A rotary table for milling machines is lifted on and off the machine, and its spindle must come out parallel to a table slot each time. Two of these blocks under the iron base do the lining up.

- **Base:** a keyway 18 mm wide and 5 mm deep runs parallel to the spindle. The blocks sit in it 20 mm and 170 mm behind the housing's front face. At each place an M6 thread, 15 mm deep, goes up into the keyway's floor.
- **Machine table:** T-slot with an 18 mm throat, directly below the keyway.
- **Load:** separate clamps take the cutting forces. The unit, up to 120 kg, may be set down on one block by mistake.
- **Surroundings:** flood coolant and chips; the sides rub on the slot at every set-up.
- **Quantity:** 600 a year, two per unit.

Alignment depends on the block's width, so that is the size to grind. It is 17.985 mm over the height between the chamfers, and the same two sides fit keyway and table slot. In slots of exactly 18 mm that leaves 0.015 mm of play in each. With the blocks 150 mm apart, the skew stays within 2 x 0.015 / 0.15 = 0.2 mm per metre.

The block is milled from C45, then hardened and ground, because its sides rub at every set-up. It is 10 mm high: 5 mm fills the keyway and 5 mm stands into the table slot. With only 0.015 mm of play, square edges would catch on the table slot as the unit is lowered, so the long edges have chamfers of 1 mm x 45°, top and bottom. That leaves 4 mm of ground side in each slot.

One M6 screw holds it from below. The recess is 6.5 mm deep for a 6 mm head, so the head can't touch anything, and 3.5 mm of steel remains under it.

Chamfers and recess leave about 305 mm² of the lower face. If the whole unit lands on one block, 1,180 N on that is only 3.9 MPa. The length is 25 mm.

The model, in FreeCAD:

```python
"""Guide block, drawn upside down: z = 0 is the face on the keyway's floor, and the screw's recess opens at the top.

x runs along the keyway, from the middle of the block.
"""

import FreeCAD as App
import Part
from FreeCAD import Vector

KEY_W = 18
KEY_H = 5
BLOCK_L = 25
CLEAR = {4: 4.5, 5: 5.5, 6: 6.6, 8: 9, 12: 13.5}
SINK = {4: (8, 4.5), 5: (10, 5.5), 6: (11, 6.5), 8: (14, 10), 12: (20, 13)}  # counterbores: diameter, depth
TIGHT = 0.015
CHAMFER = 1  # on the long edges, to lead the block into its slots


def sunk(shape, d, places):
    down = Vector(0, 0, -1)
    for p in places:
        hole = Part.makeCylinder(CLEAR[d] / 2, 2 * KEY_H + 1, p, down)
        bore = Part.makeCylinder(SINK[d][0] / 2, SINK[d][1], p, down)
        shape = shape.cut(hole).cut(bore)
    return shape


width = KEY_W - TIGHT
block = Part.makeBox(BLOCK_L, width, 2 * KEY_H, Vector(-BLOCK_L / 2, -width / 2, 0))
long_edges = [e for e in block.Edges if e.BoundBox.XLength > BLOCK_L / 2]
block = block.makeChamfer(CHAMFER, long_edges)
block = sunk(block, 6, [Vector(0, 0, 2 * KEY_H)])

result = block.removeSplitter()
Part.show(result)
```
